This shaft holds a circuit breaker's trip latch and must let it pass after turning 14°. Measured from the mid-plane of the 6 mm thick latch, needle bearings of 12 mm bore sit 34 to 44 mm to the left and 30 to 40 mm to the right; the latch pivots 43.2 mm in front of the shaft, 13.4° below level, its tip has a radius of 43.1 mm, and its end face presses up under the shaft with an estimated 120 N (40 N·m on the hook / 42 mm × 5.6 / 43). A sheet paddle, pushed down by small magnets 27 mm in front of the axis, lies level 4 mm above it, from 85 to 44.5 mm and from 31 to 12 mm left of the mid-plane, with 4.5 mm screw holes over the axis at 72 and 24 mm; we need 3,000 shafts a year, good for 8,000 operations without regreasing.

Small magnets have to turn this shaft while the latch leans on it, so the latch's force should have no lever. The latch bears on the round underside and its force points at the axis. What the latch still adds is friction: at a coefficient of 0.15, 120 N × 0.15 × 6 mm = 0.11 N·m.

Over 8 mm the shaft is cut away to its axis. At rest the remaining edge overlaps the latch's tip by 0.9 mm. After 14° the flat faces the latch, and the tip passes with 0.15 mm to spare. Bending there is about 2.2 N·m, or about 30 MPa in the half-round section, whose flat stands nearly upright, along the force.

It is turned from 16MnCr5, and case-hardened and ground at the latch and under the needles, which run directly on it at 11.99 mm. Two grooves take clips just inside the bearings, with 0.2 mm of play at each. Two flats, 4 mm above the axis, seat the paddle on M4 threads. The shaft stays round between them for the left bearing.

The part in OpenSCAD (millimetres):

```openscad
// Trip shaft.

$fn = 96;
eps = 0.01;

function polar(centre, radius, angle) = centre + radius * [cos(angle), sin(angle)];
function heading(start, end) = atan2(end[1] - start[1], end[0] - start[0]);

END_PLAY = 0.2;
E_CLIP_D = 9;  // DIN 6799, groove
E_CLIP_T = 1.1;
NEEDLE_BEARING_L = 10;
PLATE_IN = 36;
PLATE_T = 4;
PLATE_OUT = PLATE_IN + PLATE_T;
HOOK_AXIS = [46, 250];
TRIP_AXIS = [80, 313];
NEEDLE_BEARING_X = [-44, 30];
NEEDLE_RUN = 0.01;  // on the trip shaft, which is ground h6
HOOK_RIM = 44;
NOTCH_ANGLE = 62;
LATCH_ARM = 32;
LATCH_ROLLER_SET = polar(HOOK_AXIS, HOOK_RIM - 1, NOTCH_ANGLE);
LATCH_AXIS = polar(LATCH_ROLLER_SET, LATCH_ARM, NOTCH_ANGLE + 90);
RELEASE_D = 12;  // the shaft's nominal diameter, before NEEDLE_RUN comes off
RELEASE_TURN = 14;
RELEASE_FLAT = 4;
TRIP_SCREWS = [-72, -24];
TRIP_CLIPS = [
    [NEEDLE_BEARING_X[0] + NEEDLE_BEARING_L + END_PLAY, 1],
    [NEEDLE_BEARING_X[1] - END_PLAY, -1]
];

d = RELEASE_D - NEEDLE_RUN;
start = -85;
end = PLATE_OUT;
edge = 0.3;
latch_x = [-4, 4];
latch_way = heading(TRIP_AXIS, LATCH_AXIS);
seats = [[start - 1, -44], [-31.5, -11.5]];  // the first runs out of the end


// An E-clip's groove, which runs from face that way, as points of the shaft's profile.
function groove(face, way) =
    let (far = face + way * (E_CLIP_T + 0.05), low = min(face, far), high = max(face, far))
    [[d / 2, low], [E_CLIP_D / 2, low], [E_CLIP_D / 2, high], [d / 2, high]];

// A turned body along the x axis. Both ends are chamfered.
module turned() {
    rotate([0, 90, 0])
        rotate_extrude()
            polygon(concat(
                [[0, start], [d / 2 - edge, start], [d / 2, start + edge]],
                [for (clip = TRIP_CLIPS) each groove(clip[0], clip[1])],
                [[d / 2, end - edge], [d / 2 - edge, end], [0, end]]
            ));
}

difference() {
    turned();

    rotate([latch_way - RELEASE_TURN, 0, 0])
        translate([latch_x[0], 0, -8])
            cube([latch_x[1] - latch_x[0], 8, 16]);

    for (seat = seats)
        translate([seat[0], -RELEASE_D, RELEASE_FLAT])
            cube([seat[1] - seat[0], 2 * RELEASE_D, RELEASE_D - RELEASE_FLAT]);

    for (x = TRIP_SCREWS)
        translate([x, 0, RELEASE_FLAT - RELEASE_D])
            cylinder(d = 4, h = RELEASE_D + eps);
}
```
